An electric motor with its pump, about 20 kg together, has to hang behind the oil tank of a towed machine.

Datum: x rearward from the tank's rear wall, z from the plane of the motor's feet, y from the middle of the mounting.

- Tank: a weldable steel tube. Its underside is at z −40, its lower corner has R10, and its wall runs up well past z 0.
- Motor's feet: 176 mm along x and 138 mm across, machined underneath. M8 bolts at x 92 and 232, y −51 and +49.
- Centre of mass: about x 162.
- Beside the feet the motor's fan cowl hangs 1 mm below their plane, from y +75 outward.
- Load: three times the weight over bumps.
- The power cord earths the motor's frame. The tank, which stands on rubber tyres, must be earthed to that frame through this part.
- Outdoors. 2,000 a year.

A flat plate would bend at the tank, so the shelf is a channel with its flanges turned down. It is 3 mm S235, laser-cut and bent, 150 mm wide, and reaches 293 mm back from the tank.

The flanges are 78 mm deep at the tank and taper to 34 mm at the free end, as the moment does. They are notched round the tank's R10 corner and reach 19 mm under it, so the weld grips the rear wall and the underside. Three times 20 kg at 162 mm is 95 Nm, and the section at the tank bears about 95,000 / 9,700 = 10 MPa.

A lip across the free end stiffens the edge. Four 9 mm holes take the motor's bolts. The seat under the machined feet is masked from paint, so that metal meets metal and earths the tank through the motor's frame. Two cross slots near the end, a hole in each flange and one in the lip are cut in the same pass.

CAD program (FreeCAD, mm):

```python
"""Motor shelf. Origin on its top, at the tank's rear wall; the flanges reach under the tank."""

import FreeCAD as App
import Part
from FreeCAD import Vector

M8_HOLE = 9
TANK_X = 923
TANK_TOP = 418
TANK_W = 100
TANK_H = 200
TANK_R = 10
MOTOR_X = 1135
FEET_DX = 70
FEET_Y = (72, 172)
SHELF_Y, SHELF_W, SHELF_TOP, SHELF_T, SHELF_END = 123, 150, 258, 3, 1266


def lengthwise(shape, z):
    """Selects the edges along x at height z."""
    return [
        e
        for e in shape.Edges
        if abs(e.CenterOfMass.z - z) < 1e-6 and abs(e.tangentAt(e.FirstParameter).x) > 0.9
    ]


def channel(w, h, t, length):
    """An inverted U along x with its back on z = 0, bent to an inside radius of t."""
    outer = Part.makeBox(length, w, h, Vector(0, -w / 2, -h))
    outer = outer.makeFillet(2 * t, lengthwise(outer, 0))
    inner = Part.makeBox(length, w - 2 * t, h - t, Vector(0, t - w / 2, -h))
    inner = inner.makeFillet(t, lengthwise(inner, -t))
    return outer.cut(inner)


def corner(shape, x, z):
    """Selects the crosswise edge through (x, z)."""
    point = Vector(x, 0, z)
    return [min(shape.Edges, key=lambda e: e.CenterOfMass.distanceToPoint(point))]


def prism(outline, width):
    """An outline in x and z, extruded crosswise to a width centred on y = 0."""
    points = [Vector(x, -width / 2, z) for x, z in outline]
    return Part.Face(Part.makePolygon(points + points[:1])).extrude(Vector(0, width, 0))


def slot(x, y, length, width, depth):
    """A slot along y, centred on (x, y), going down from z = 0."""
    r = width / 2
    s = length / 2 - r
    a, b = Vector(x - r, y - s, 0), Vector(x + r, y - s, 0)
    c, d = Vector(x + r, y + s, 0), Vector(x - r, y + s, 0)
    wire = Part.Wire(
        [
            Part.Arc(a, Vector(x, y - length / 2, 0), b).toShape(),
            Part.LineSegment(b, c).toShape(),
            Part.Arc(c, Vector(x, y + length / 2, 0), d).toShape(),
            Part.LineSegment(d, a).toShape(),
        ]
    )
    return Part.Face(wire).extrude(Vector(0, 0, -depth))


t, end, under = SHELF_T, SHELF_END - TANK_X - TANK_W / 2, TANK_TOP - TANK_H - SHELF_TOP
flat, motor = end - 2 * t, MOTOR_X - TANK_X - TANK_W / 2

side = prism(
    [(0, 0), (0, under), (-19, under), (-19, -78), (30, -78), (flat, -34), (flat, 0)],
    2 * SHELF_W,
)
side = side.makeFillet(TANK_R, corner(side, 0, under))
side = side.makeFillet(5, corner(side, -19, -78))
side = side.makeFillet(14, corner(side, flat, -34))
side = side.cut(
    Part.makeCylinder(4.5, 2 * SHELF_W, Vector(flat - 36, -SHELF_W, -24), Vector(0, 1, 0))
)

# end lip
lip_w = SHELF_W - 24
lip = prism(
    [(flat - 1, 0), (end, 0), (end, -36), (end - t, -36), (end - t, -t), (flat - 1, -t)],
    lip_w,
)
lip = lip.makeFillet(2 * t, corner(lip, end, 0))
lip = lip.makeFillet(t, corner(lip, end - t, -t))
lip = lip.makeFillet(10, lengthwise(lip, -36))
lip = lip.cut(Part.makeCylinder(4, t, Vector(end - t, -36, -17), Vector(1, 0, 0)))

holes = [
    Part.makeCylinder(M8_HOLE / 2, t, Vector(motor + k * FEET_DX, y - SHELF_Y, -t))
    for k in (-1, 1)
    for y in FEET_Y
]
slots = [slot(end - 20, y, 24, M8_HOLE, t) for y in (-40, 40)]

result = channel(SHELF_W, 80, t, flat + 20).translated(Vector(-20, 0, 0))
result = result.common(side).fuse(lip).removeSplitter()
result = result.cut(holes + slots).removeSplitter()
Part.show(result)
```
